This shaft carries the spinning bell of an outer-rotor drone motor in two ball bearings. Distances are measured down from the bell's top face.

- Bell: bore 13 mm, from 0 to 11.4 mm, with a 0.5 mm chamfer at its top. The shaft goes in from above and must stay fixed in it.
- A wave spring washer, bore 12.2 mm, fills the 0.6 mm between the bell and the upper bearing, and preloads the bearings.
- Bearings 6001, bore 12 mm, from 12 to 20 mm and from 28 to 36 mm. They are pushed on from below.
- Under the lower bearing come a 0.5 mm shim and a DIN 6799 clip, size 10.
- A structure below leaves room down to 40.5 mm.
- Above the bell, the propeller adapter has a locating bore of 16 mm, 2.2 mm deep. It is screwed to the bell, so drive torque bypasses the shaft.
- Thrust pulls the bell up with 120 N, at up to 5,300 rpm.
- The motor is open to rain.
- Six per drone, 300 a year.

Thrust should not depend on a press fit, so the shaft has a head above the bell. The bell pushes up on the head, and the clip passes the pull to the lower bearing. The clip is open on one side, so it bears on only about half of the groove's shoulder, from 12 down to 10 mm: thrust puts 120 N / 17 mm² = 7 MPa on it, which is little for hardened steel.

The material is 420 stainless, which resists rain and hardens to 50 HRC, so bearings can be changed without scoring the seats. The shaft is turned with stock on its seats, hardened, then ground. A grinding wheel cannot leave a sharp corner between the upper seat and the head, so the model has a radius of 0.4 mm there. This is the most that the drawing allows, and the bell's 0.5 mm chamfer clears it.

The head is 15.96 mm across and 2 mm high, and also centres the propeller adapter. Below it, a seat of 13.03 mm presses into the bell. Below a short cone the shaft is 12 mm, a push fit for the bearings. The shaft ends 39.5 mm down, 1 mm above the structure, with a 0.5 mm chamfer to lead the bearings on.

The model, in FreeCAD:

```python
"""Motor shaft, head up. The bell's top face is at z = 67 (MOTOR_TOP); the bearings lie between RAIL_TOP and CARRIER_TOP."""

import FreeCAD as App
import Part
from FreeCAD import Vector

LEAD_IN = 0.5
RAIL_TOP = 31
MOTOR_TOP = 67
CARRIER_TOP = 55
SHAFT_D = 12
SEAT_D = 13
SEAT_PRESS = 0.03
WAVE_T = 0.6
HEAD_D, HEAD_H, SHAFT_END, SHIM_T, CLIP_D, CLIP_T = 16, 2, 27.5, 0.5, 10, 1.2  # E-clip DIN 6799
HEAD_BLEND = 0.4  # the largest radius that the grinding wheel may leave under the head; the bell's chamfer clears it


def turned(profile):
    """Returns a body of revolution from (radius, place along the axis) points."""
    points = [Vector(x, 0, z) for x, z in profile]
    section = Part.Face(Part.makePolygon(points + points[:1]))
    return section.revolve(Vector(0, 0, 0), Vector(0, 0, 1), 360)


NOSE_Z = CARRIER_TOP + WAVE_T
CLIP_TOP = RAIL_TOP - SHIM_T
CLIP_GROOVE = CLIP_T + 0.05

r, seat = SHAFT_D / 2, (SEAT_D + SEAT_PRESS) / 2
shaft = turned(((0, SHAFT_END), (r - LEAD_IN, SHAFT_END), (r, SHAFT_END + LEAD_IN), (r, CLIP_TOP - CLIP_GROOVE), (CLIP_D / 2, CLIP_TOP - CLIP_GROOVE), (CLIP_D / 2, CLIP_TOP), (r, CLIP_TOP),
                (r, NOSE_Z + 0.5), (seat, NOSE_Z + 1.5), (seat, MOTOR_TOP), (HEAD_D / 2 - 0.02, MOTOR_TOP), (HEAD_D / 2 - 0.02, MOTOR_TOP + HEAD_H - LEAD_IN),
                (HEAD_D / 2 - LEAD_IN, MOTOR_TOP + HEAD_H), (0, MOTOR_TOP + HEAD_H)))
shaft = shaft.makeFillet(HEAD_BLEND, [e for e in shaft.Edges if isinstance(e.Curve, Part.Circle) and abs(e.Curve.Radius - seat) < 1e-3 and e.Curve.Center.z > MOTOR_TOP - 1])

result = shaft
Part.show(result)
```
